Where a robot arm rises out of its cabinet, a dark deck lies in a sunk well and closes the hole round the arm. It comes in two halves; this is the rear one. Datum: floor and cabinet centreline, x to the rear.

- The roof is level at z 911. Ahead of x 2 it slopes down toward the front at 30°, rounded R110. Ahead of x -148 it curves down to the upright front at R200.
- The well is 14 mm deep, 212 mm wide at its rim and 192 mm at its floor, with a round end centred on x 99. The floor is open over the middle 178 mm, back to x 187, which leaves a ledge 7 mm wide along each side.
- The arm's axis passes x -208, z 907 and leans 20° forward. Round it turns a column of up to 118 mm diameter. A cross barrel of 61 mm radius sits at that point.
- The halves meet on a plane parallel to the axis, 10 mm behind it. The front half will copy this one's section there.
- It is wiped daily, and electrics lie beneath. 300 a year.

The gap round a turning arm shows any error, so this half is injection moulded in flame-retardant ABS, 3 mm thick throughout, rather than formed from sheet.

Its flat part follows the roof's line and lies on the well's floor with 0.15 mm left for adhesive. Its edge keeps clear of the well's sides.

Round the arm it rises into a collar of 162 mm outside diameter. The bore of 126 mm leaves at least 4 mm round the column, and the top stays 25 mm below the cross barrel. A gap of 10 mm would clear the barrel but not a finger: as the arm turns, the barrel sweeps over the collar and could crush one, and ISO 13854 asks for 25 mm. Behind the arm this leaves the collar only about 15 mm high, so its edge is rounded just 4 mm, to make room for the blend at its foot. The collar widens downward by about 1.7° along the arm's axis, so the mould can open that way.

An 8 mm blend joins collar and deck, which wipes clean more easily than a sharp corner. Behind the collar the deck runs on without a hump, which would also come within 25 mm of the turning barrel, and would meet the collar in a sharp corner that a cloth misses.

The model, in CadQuery:

```python
"""Rear deck."""

import math
import cadquery as cq

GLUE = 0.15


def sin(a):
    return math.sin(math.radians(a))


def cos(a):
    return math.cos(math.radians(a))


def tan(a):
    return math.tan(math.radians(a))


BASE_TILT = 20  # the arm's axis leans forward
SHOULDER_AT = (-208, 0, 907)
FRONT_X, TOP_Z, BROW_R, CREST_R = -247, 911, 200, 110
BROW_Z, CREST_X, RIDGE_X = 765, 2, 232
PITCH = math.degrees(math.atan2(TOP_Z - BROW_Z, CREST_X - FRONT_X))  # slope between brow and crest
BROW_AT = (FRONT_X + BROW_R, BROW_Z - BROW_R * tan((90 - PITCH) / 2))  # centres of the two bends
CREST_AT = (CREST_X + CREST_R * tan(PITCH / 2), TOP_Z - CREST_R)
COVER_WALL = 3
WELL_HALF = 106
WELL_DEPTH = 14
WELL_BEVEL = 10
WELL_END = 99
DECK_MARGIN = 0.8  # the deck stays clear of the formed corner
COLLAR_R, COLLAR_TOP, COLLAR_BORE, COLLAR_EDGE, COLLAR_BLEND, DECK_SEAM = 81, -86, 63, 4, 8, 10  # the top leaves a finger 25 mm under the turning barrel


def on_mast(part):
    """Move a part drawn upright at the origin onto the arm's leaning axis."""
    return part.rotate((0, 0, 0), (0, 1, 0), -BASE_TILT).translate(SHOULDER_AT)


def cabinet(inset=0.0, y=0.0):
    """The side view of the cabinet's brow and top, moved in by inset."""

    def brow(a):
        return BROW_AT[0] + (BROW_R - inset) * cos(a), BROW_AT[1] + (BROW_R - inset) * sin(a)

    def crest(a):
        return CREST_AT[0] + (CREST_R - inset) * cos(a), CREST_AT[1] + (CREST_R - inset) * sin(a)

    return (
        cq.Workplane("XZ", origin=(0, y, 0))
        .moveTo(RIDGE_X, BROW_AT[1])
        .lineTo(RIDGE_X, TOP_Z - inset)
        .lineTo(*crest(90))
        .threePointArc(crest(90 + PITCH / 2), crest(90 + PITCH))
        .lineTo(*brow(90 + PITCH))
        .threePointArc(brow(135 + PITCH / 2), brow(180))
        .close()
    )


def half(depth):
    """Half the deck's width at a depth under the cabinet's face."""
    slope = WELL_BEVEL / WELL_DEPTH
    return WELL_HALF - DECK_MARGIN - GLUE * math.hypot(1, slope) - slope * depth


def well():
    """The sunk well over brow and top, with bevelled sides and a round end."""
    levels = [(-half(-20), -20), (-half(WELL_DEPTH), WELL_DEPTH), (half(WELL_DEPTH), WELL_DEPTH), (half(-20), -20)]
    core = cq.Solid.makeLoft([cabinet(inset, y).val() for y, inset in levels], True)
    end = (
        cq.Workplane("XZ", origin=(WELL_END, 0, TOP_Z))
        .polyline([(0, -50), (-half(50) - 1, -50), (-half(-8) - 1, 8), (0, 8)])
        .close()
        .revolve(360, (0, 0), (0, 1))
    )
    low = 700
    middle = (
        cq.Workplane("XY")
        .box(WELL_END - FRONT_X, 2 * half(-12), TOP_Z + 20 - low, centered=(False, True, False))
        .translate((FRONT_X, 0, low))
    )
    return middle.union(end).cut(cq.Workplane(obj=core))


def raised(wall=0.0):
    """The collar round the arm's foot."""
    r, top = COLLAR_R - wall, COLLAR_TOP - wall
    return on_mast(
        cq.Workplane("XZ")
        .polyline([(0, -220), (r + 4, -220), (r, top), (0, top)])
        .close()
        .revolve(360, (0, 0), (0, 1))
        .faces(">Z")
        .edges()
        .fillet(COLLAR_EDGE - wall)
    )


def deck_level(wall=0.0):
    """All that lies under the deck's face."""
    return cabinet(WELL_DEPTH - GLUE - COVER_WALL + wall).extrude(130, both=True)


def deck_body(wall=0.0):
    """The same with the collar, blended into the face."""
    both = deck_level(wall).union(raised(wall))
    return both.edges("not(%LINE or %CIRCLE)").fillet(COLLAR_BLEND + wall)


def deck():
    """The black deck that lies in the well."""
    bore = on_mast(cq.Workplane("XY").circle(COLLAR_BORE).extrude(-220))
    return deck_body().cut(deck_body(COVER_WALL)).cut(bore).intersect(well())


# all that lies behind the deck's seam
rear = on_mast(cq.Workplane("XY").box(500, 300, 600, centered=(False, True, True)).translate((DECK_SEAM, 0, 0)))

result = deck().intersect(rear)
```
